Between two upright film hinges, 7.9 mm apart, a short lever swings 18 degrees each way, 20 times a second, and this piece is one of the two equal faces that stiffen the film between them. Taking the first hinge axis as origin, the film is 0.1 mm thick and 6 mm high, each hinge needs 0.7 mm of bare film beside its axis, and two bonding pins of 0.8 mm stand at 3.95 mm, 1.7 mm above and below mid-height, where a leg's blade is later glued to one face on the same pins. The support, 2.65 mm beyond the first axis, loads the lever vertically with 0.7 N, and a link, 2.65 mm beyond the second, with 1.15 N; 120 faces are needed a year.

The lever should be stiff between its hinges and add almost nothing to the swinging mass. Each face is a rectangle of 0.5 mm card, laser-cut.

It is 6.5 mm long: 7.9 mm less 0.7 mm at each end. That leaves the film free to bend beside both axes. It covers the film's full 6 mm height, so the hinges are supported along their whole length.

Two 0.8 mm holes take the pins. They line up the faces with the film, and later the leg's blade with the lever.

At the holes the vertical moment is at most 1.15 x (2.65 + 3.95) = 7.6 N·mm. The two faces keep 4.4 mm³ there, so the stress stays under 2 MPa. The blade glued alongside shares the sideways load from the foot.

CAD program (FreeCAD, mm):

```python
"""Inner hip lever. x runs from the first hinge axis; the film's mid-height lies on y = -5.2."""

import FreeCAD as App
import Part
from FreeCAD import Vector

PLY = 0.5  # black card, one ply on each side of the film
FILM = 0.1  # polyester, right through each laminate
LAMINATE = 2 * PLY + FILM
REGISTER = 0.8  # two holes in every ply, and the same in its film, for the bonding pins
GAP = 0.7  # from a hinge's axis to the card; every hinge lies flat at mid-stroke
INNER_Y = 8
PLATE_DEPTH = 8.2
HINGE_HEIGHT = 6
FIN = 1.4
LEVER_REGISTER = 3.4

# planes of the tripod's lift hinges and its drop links; from each to the nearer swing hinge
pivot, rail = INNER_Y, 21.2
stub = GAP + LAMINATE / 2 + FIN  # its stubs are the 2.65 mm beyond each hinge axis

lift_lever = abs(pivot - rail)
swing_lever = lift_lever - 2 * stub

HINGE_MIDDLE = PLATE_DEPTH - HINGE_HEIGHT / 2

lever = Part.makeBox(swing_lever - 2 * GAP, HINGE_HEIGHT, PLY, Vector(GAP, -PLATE_DEPTH, 0))
lever_register = [
    Part.makeCylinder(REGISTER / 2, PLY + 2, Vector(swing_lever / 2, -HINGE_MIDDLE + way * LEVER_REGISTER / 2, -1))
    for way in (-1, 1)
]

result = lever.cut(lever_register)
Part.show(result)
```
